This is the lowest tread of a leaning ladder, fixed between two stiles whose axes are 400 mm apart.

At each end it goes over a plastic tenon, 34.9 mm wide and 44 mm long. The tenon starts at a shoulder 39 mm from the stile's axis. It reaches from 1.8 to 25.1 mm above the rung's underside. Its roof is 2.7 mm thick, with a 5 mm hole 16 mm from the shoulder.

Underneath, the rung lies on two brackets that reach 125 mm from the stiles' axes. Their plates are 3.2 mm thick, with a 5 mm hole 92 mm from the axis.

Requirements:
- carry 1,500 N at the middle without yielding;
- give wet shoes some grip;
- stand up to rain;
- add little mass;
- use one length of bought fastener throughout;
- 50,000 a year.

The shoulders set the length: 400 − 2 × 39 = 322 mm. A constant hollow section suits an extrusion, here 6063-T6, sawn, drilled and black anodised.

The section is 38 × 27 mm with 1.4 mm walls, leaving 0.15 mm a side round the tenon. Even if the brackets gave no help over the whole 322 mm, the moment would be 1,500 × 322/4 = 121 N·m. With a section modulus of about 1,520 mm³ that is 79 MPa, against a yield of about 170.

The tread is 1.9 mm thick, with six grooves 0.5 mm deep along it for grip, so 1.4 mm remains under them. That thickness also settles the fastener. Tread and tenon roof make 4.6 mm, and so do the 1.4 mm underside and the bracket's plate. One blind rivet fits all four 5 mm holes: two in the tread and two underneath, 108 mm either side of the middle. Corners are rounded to 2 mm.

CAD program (CadQuery, mm):

```python
"""Bottom rung, about the middle of its underside."""

import cadquery as cq

SPAN = 400
TUBE_D = [60, 56, 52, 48, 44, 40, 36, 32]
RUNG_W, RUNG_H, RUNG_R = 38, 27, 2
RUNG_WALL, RUNG_INNER_R = 1.4, 0.4
GROOVES, GROOVE_PITCH, GROOVE_W, GROOVE_DEPTH = 6, 5, 2, 0.5
RIVET_HOLE = 5
GRIP = 4.6
TREAD_RIVET = 16  # from the rung's end
NECK = 9
GUSSET_RIVET_X = 92


def neck_x(level):
    """From the stile's axis to the rung's end."""
    return TUBE_D[level] / 2 + NECK


def rung_length(level):
    return SPAN - 2 * neck_x(level)


level = 0

length = rung_length(level)
end = length / 2

rung = (
    cq.Workplane("XY")
    .box(length, RUNG_W, RUNG_H, centered=(True, True, False))
    .edges("|X")
    .fillet(RUNG_R)
)
bore = (
    cq.Workplane("XY", origin=(0, 0, RUNG_WALL))
    .box(
        length,
        RUNG_W - 2 * RUNG_WALL,
        RUNG_H - 2 * RUNG_WALL - GROOVE_DEPTH,
        centered=(True, True, False),
    )
    .edges("|X")
    .fillet(RUNG_INNER_R)
)
rung = rung.cut(bore)

# 45 degree grooves along the tread
for i in range(GROOVES):
    y = (i - (GROOVES - 1) / 2) * GROOVE_PITCH
    groove = (
        cq.Workplane("YZ")
        .polyline([
            (y - GROOVE_W / 2, RUNG_H),
            (y - GROOVE_W / 2 + GROOVE_DEPTH, RUNG_H - GROOVE_DEPTH),
            (y + GROOVE_W / 2 - GROOVE_DEPTH, RUNG_H - GROOVE_DEPTH),
            (y + GROOVE_W / 2, RUNG_H),
        ])
        .close()
        .extrude(end, both=True)
    )
    rung = rung.cut(groove)

# rivet holes through the tread and the underside
tread_holes = (
    cq.Workplane("XY", origin=(0, 0, RUNG_H))
    .pushPoints([(s * (end - TREAD_RIVET), 0) for s in (-1, 1)])
    .circle(RIVET_HOLE / 2)
    .extrude(-GRIP)
)
gusset_holes = (
    cq.Workplane("XY")
    .pushPoints([(GUSSET_RIVET_X - SPAN / 2, 0), (SPAN / 2 - GUSSET_RIVET_X, 0)])
    .circle(RIVET_HOLE / 2)
    .extrude(GRIP)
)

result = rung.cut(tread_holes).cut(gusset_holes)
```
